A sliding clip locks a relay socket to a 35 mm rail; a screwdriver pulls it open toward +y. Datum: socket centre at the panel plane, z toward the relay.

- Rail edge at y 17.0 to 17.6, lip at z 2.5 to 3.5. Pushing the socket on must open the clip.
- Nylon guides: lips up to z 1.9 from x ±8.8 outward, y 17.9 to 23.8; cheeks at x ±11.5; ceiling z 3.5.
- End wall at y 24.2 with a 21 mm gap; it must stop the clip after 2.2 mm.
- Steel spring 3 mm across, 7 mm free, 6.5 mm shut, centred at x 0, z 2.3. A tab of the end wall, up to 1.4 mm wide, seats it at y 24.2. The clip must keep the spring before that wall is fitted.
- Fixed arms 3.8 mm wide at x ±5.2, y 21.2 to 22.8, above z 1.1.
- 40 N off the rail; 30 N on the screwdriver.
- 200,000 a year.

The clip slides under spring load against a nylon guide, so I choose acetal and mould it in one piece.

A 45° ramp on the 16 mm wide nose lets the rail push the clip open. The nose reaches 1.2 mm past the heel. Since the heel bears on the rail edge, that grip is the same on every rail width. At 40 N on its tip the nose root sees 40 x 1.2 / (16 x 1.6² / 6) = 7 MPa.

The back is rebated for the guide lips, and the ends of the rebates stop the shut clip. Two wings, 22.6 mm across, meet the end wall after 2.2 mm.

The spring's pocket is 6.7 mm long, so its two shoulders hold the 7 mm spring slightly loaded. The 1.7 mm slot between them admits the tab, which then takes the spring's end. Two more pockets clear the fixed arms over the full travel.

A loop outside the wall takes the screwdriver. Its crown is 1 mm wide, so the 30 N pull must be tested.

The model, in CadQuery:

```python
"""Rail clip."""

import cadquery as cq

DRAFT = 0.5
FIT, CLOSE_FIT = 0.2, 0.1  # play between mouldings, and where one piece locates another
LENGTH = 51.2
RAIL_Z = 3.5
SILL_Y = 21.9
EDGE_R = 0.4
CLIP_GAP = 21
WALL = 1.4
THIN_WALL = 0.8
INNER_Y = LENGTH / 2 - WALL
LATCH_PITCH = 10.4
BARB = 0.7
LATCH_GAP = 4.5
RAIL_Y = 17.7
FLANGE_Z = RAIL_Z - 1.1
HOOK_W = 16
GUIDE_X = 8.8  # lips over the clip's edges
PLATE_Y = INNER_Y - FIT
CLIP_W, CLIP_T, LOOP_T = 20, RAIL_Z - FIT, 2.5
LOOP = [(CLIP_W / 2, 24.9), (8.6, 26.8), (6.4, 26.8), (3.3, 28.8)]
EYE_W, EYE_Y, EYE_R = 7.2, 26, 1.8
HEEL_Y = 16.9  # a 35 rail holds the heel 0.4 off its stop, and is pressed against the fixed hook
NOSE_Y, NOSE_Z, RAMP_Z = HEEL_Y - 1.2, FLANGE_Z, 2
TRAVEL, WING_X = 2.2, 11.3  # the wings meet the body's end wall when the clip is open
SPRING_D = 3
SPRING_L = 6.5
POCKET_Z, SHOULDER_Z, SHOULDER_GAP = 0.8, 1.4, 1.7
SPRING_Y = INNER_Y - SPRING_L
SHOULDER_Y = INNER_Y + FIT
LOOP_Y = SHOULDER_Y + THIN_WALL


def up(z):
    """Workplane of a feature that tapers toward the relay."""
    return cq.Workplane("XY", origin=(0, 0, z))


def down(z):
    """Workplane of a feature that tapers toward the panel."""
    return cq.Workplane(cq.Plane(origin=(0, 0, z), xDir=(-1, 0, 0), normal=(0, 0, -1)))


def span(plane, x0, x1, y0, y1):
    """Rectangle between two x and two y."""
    return plane.polyline([(x0, y0), (x1, y0), (x1, y1), (x0, y1)]).close()


def outline(side, round_y):
    """Symmetrical outline from its right side, with the corners beyond round_y rounded, save the wings' outer ones."""
    points = [*side, *[(-x, y) for x, y in reversed(side)], side[0]]
    corners = cq.selectors.BoxSelector((-CLIP_GAP / 2, round_y, -1), (CLIP_GAP / 2, LENGTH, 1))
    return cq.Sketch().polygon(points).vertices(corners).fillet(EDGE_R).reset()


def loop_steps():
    """Room behind the clip's loop and eye, for the tip of a screwdriver."""
    loop = span(up(0), -CLIP_W / 2, CLIP_W / 2, LOOP_Y, LOOP[-1][1] + FIT).extrude(CLIP_T - LOOP_T)
    eye = span(up(0), -EYE_W / 2, EYE_W / 2, PLATE_Y, EYE_Y).extrude(SHOULDER_Z)
    return loop.union(eye)


side = [(WING_X, HEEL_Y), (WING_X, INNER_Y - TRAVEL), (CLIP_W / 2, INNER_Y - TRAVEL), *LOOP]
front = up(RAMP_Z).placeSketch(outline(side, HEEL_Y)).extrude(CLIP_T - RAMP_Z, taper=DRAFT)

# The back is rebated for the guide lips; the rebates' ends stop the shut clip
head = outline([(CLIP_W / 2, PLATE_Y - FIT), *LOOP], PLATE_Y)
back = (
    down(RAMP_Z).placeSketch(head).extrude(RAMP_Z, taper=DRAFT)
    .union(span(down(RAMP_Z), -GUIDE_X + FIT, GUIDE_X - FIT, RAIL_Y, INNER_Y).extrude(RAMP_Z, taper=DRAFT))
)

# Nose behind the rail's lip, with its lead-in ramp
nose = (
    cq.Workplane("YZ")
    .polyline([(RAIL_Y, 0), (RAIL_Y + WALL, 0), (RAIL_Y + WALL, NOSE_Z), (NOSE_Y, NOSE_Z), (NOSE_Y, RAMP_Z)])
    .close()
    .extrude(HOOK_W / 2, both=True)
)
clip = front.union(back).union(nose)

# Eye for a screwdriver, and a slot for the body's tab
eye_mid = (LOOP_Y + EYE_Y) / 2
eye_top = (
    down(CLIP_T).center(0, EYE_Y).circle(EYE_R).extrude(CLIP_T, taper=DRAFT)
    .cut(span(up(0), -EYE_W / 2, EYE_W / 2, 0, eye_mid).extrude(CLIP_T))
)
clip = (
    clip
    .cut(span(down(CLIP_T), -EYE_W / 2, EYE_W / 2, LOOP_Y, EYE_Y).extrude(CLIP_T, taper=DRAFT))
    .cut(eye_top)
    .cut(span(down(CLIP_T), -SHOULDER_GAP / 2, SHOULDER_GAP / 2, INNER_Y - TRAVEL - FIT, eye_mid)
         .extrude(CLIP_T, taper=DRAFT))
    .cut(loop_steps())
)

# A pocket whose shoulders hold the spring loaded until the body is on; room for two latches
clip = clip.cut(
    span(down(CLIP_T), -SPRING_D / 2 - CLOSE_FIT, SPRING_D / 2 + CLOSE_FIT, SPRING_Y, SHOULDER_Y)
    .extrude(CLIP_T - POCKET_Z, taper=DRAFT)
)
for x in (-LATCH_PITCH / 2, LATCH_PITCH / 2):
    clip = clip.cut(
        span(down(CLIP_T), x - LATCH_GAP / 2, x + LATCH_GAP / 2, SILL_Y - BARB - TRAVEL - 2 * FIT, SHOULDER_Y)
        .extrude(CLIP_T - POCKET_Z, taper=DRAFT)
    )

result = clip
```
